- Encloses the camera and lamp board on a pipe robot's turning head.
- Datum: the head's mounting face at y 0, its turning axis at x 0, z 0; y forward.
- Mounting face: 76 wide, z −9.5 to −39, with M3 inserts at x ±23, z −17. Cables come through a 24 × 7 slot at z −16. The face is hollow there, 9.5 deep, with a rib across it at z −10.5 to −12.5. Two more leads come down through a notch in the rib, 8 × 3.5 at x 12, beside a cable tie's two slots.
- Front plate: 76 × 37, its back centred at y 36.5, z −16 and facing 25° upward; a gasket 1 thick when squeezed lies behind it. Tapping screws 2.2 × 9.5 at ±34, ±14.5 from its centre.
- Camera, board and plugs reach 22 behind the plate; their leads need a loop there.
- 2.2 W of heat inside, drips outside, air 5 to 20 °C.
- Ten needed a year.

The job is a closed box between an upright face and a front tilted by 25°. At ten a year I print it in PETG, standing on its back wall, so the sides lean by only the camera's tilt. The hot camera and lamps hang on the front plate, not on this piece, so PETG is good enough.

Walls are 2.5 mm. They leave a room 71 × 32 mm behind the plate, enough for the boards and the loop of leads. Four 7 mm square posts fill its corners, with 1.9 mm pilots 7 deep for the plate's screws.

Two M3 screws go in through the open front. Clearances of 7 mm let their heads reach the back wall. A 34 × 18 mm opening in that wall is larger than the head's cable slot, so the leads can spread as they enter. There are no vents, and the front closes on its gasket. A plain joint at the mounting face would let drips in: the roof falls back towards it by 25°, and its edge stands 1 mm above the head's rib, so water would run onto the rib and through the open notch and tie slots to the leads. So before the housing is screwed on, I have these openings filled with neutral silicone round the leads and the tie, and a 2 mm bead of it laid round the joint, along the rib's front edge too. It cures for a day, and the joint is then to be tested with drips. To take the housing off again, the bead has to be cut with a thin blade.

The part in CadQuery (millimetres):

```python
"""Camera housing, its back bedded in neutral silicone. The axes are the brief's, but y = 0 lies 15 behind the mounting face."""

from math import cos, radians, sin, tan
import cadquery as cq

CLEAR = {2: 2.4, 2.5: 2.9, 3: 3.4, 4: 4.4}  # clearance holes
PILOT = 1.9
BASE_W = 76
BASE_T = 15
BASE_BOTTOM = -39
BASE_KNEE = -9.5
BASE_SCREWS = [(x, -17) for x in (-23, 23)]
TILT, CAMERA_STEP, CAMERA_DEEP, CAMERA_H, CAMERA_WALL = 25, 6.5, 24.5, 37, 2.5
PLATE_SCREWS = [(x, y) for x in (-34, 34) for y in (-14.5, 14.5)]
GASKET_FITTED = 1


def camera_plane():
    """The plane of the front plate's back, at the housing's mouth: x to the left, y up, z along the line of sight."""
    sight = cq.Vector(0, cos(radians(TILT)), sin(radians(TILT)))
    down = cq.Vector(0, sin(radians(TILT)), -cos(radians(TILT)))
    origin = cq.Vector(0, BASE_T + CAMERA_STEP, BASE_KNEE) + sight * CAMERA_DEEP + down * (CAMERA_H / 2)
    return cq.Plane(origin=origin, xDir=(-1, 0, 0), normal=sight)


mouth = camera_plane()
top, low = (mouth.toWorldCoords((0, s * CAMERA_H / 2, -GASKET_FITTED)) for s in (1, -1))
housing = (
    cq.Workplane("YZ")
    .polyline([
        (BASE_T, BASE_KNEE),
        (BASE_T + CAMERA_STEP, BASE_KNEE),
        (top.y, top.z),
        (low.y, low.z),
        (low.y - (low.z - BASE_BOTTOM) / tan(radians(TILT)), BASE_BOTTOM),
        (BASE_T, BASE_BOTTOM),
    ])
    .close()
    .extrude(BASE_W / 2, both=True)
)

# the room for camera and board
posts = (
    cq.Workplane(mouth)
    .pushPoints(PLATE_SCREWS)
    .rect(7, 7)
    .extrude(-2 * CAMERA_DEEP)
    .edges(cq.selectors.ParallelDirSelector(mouth.zDir))
    .fillet(2)
)
within_walls = (
    cq.Workplane("XY")
    .box(2 * BASE_W, 2 * BASE_W - BASE_T - CAMERA_WALL, BASE_W - BASE_BOTTOM - CAMERA_WALL, centered=(True, False, False))
    .translate((0, BASE_T + CAMERA_WALL, BASE_BOTTOM + CAMERA_WALL))
)
room = (
    cq.Workplane(mouth)
    .rect(BASE_W - 2 * CAMERA_WALL, CAMERA_H - 2 * CAMERA_WALL)
    .extrude(-2 * CAMERA_DEEP)
    .cut(posts)
    .intersect(within_walls)
)

pilots = cq.Workplane(mouth).pushPoints(PLATE_SCREWS).circle(PILOT / 2).extrude(-8)

back = cq.Workplane("XZ", origin=(0, BASE_T, 0))
screw_holes = back.pushPoints(BASE_SCREWS).circle(CLEAR[3] / 2).extrude(-CAMERA_WALL)
head_holes = (
    back.workplane(offset=-CAMERA_WALL)
    .pushPoints(BASE_SCREWS)
    .circle(7 / 2)
    .extrude(CAMERA_WALL - 12)
)

# the cables' way
cables = (
    cq.Workplane("XZ", origin=(0, BASE_T, -21.3))
    .rect(34, 18)
    .extrude(-CAMERA_STEP - 1)
    .edges("|Y")
    .fillet(3)
)

result = housing.cut(room).cut(pilots).cut(screw_holes).cut(head_holes).cut(cables)
```
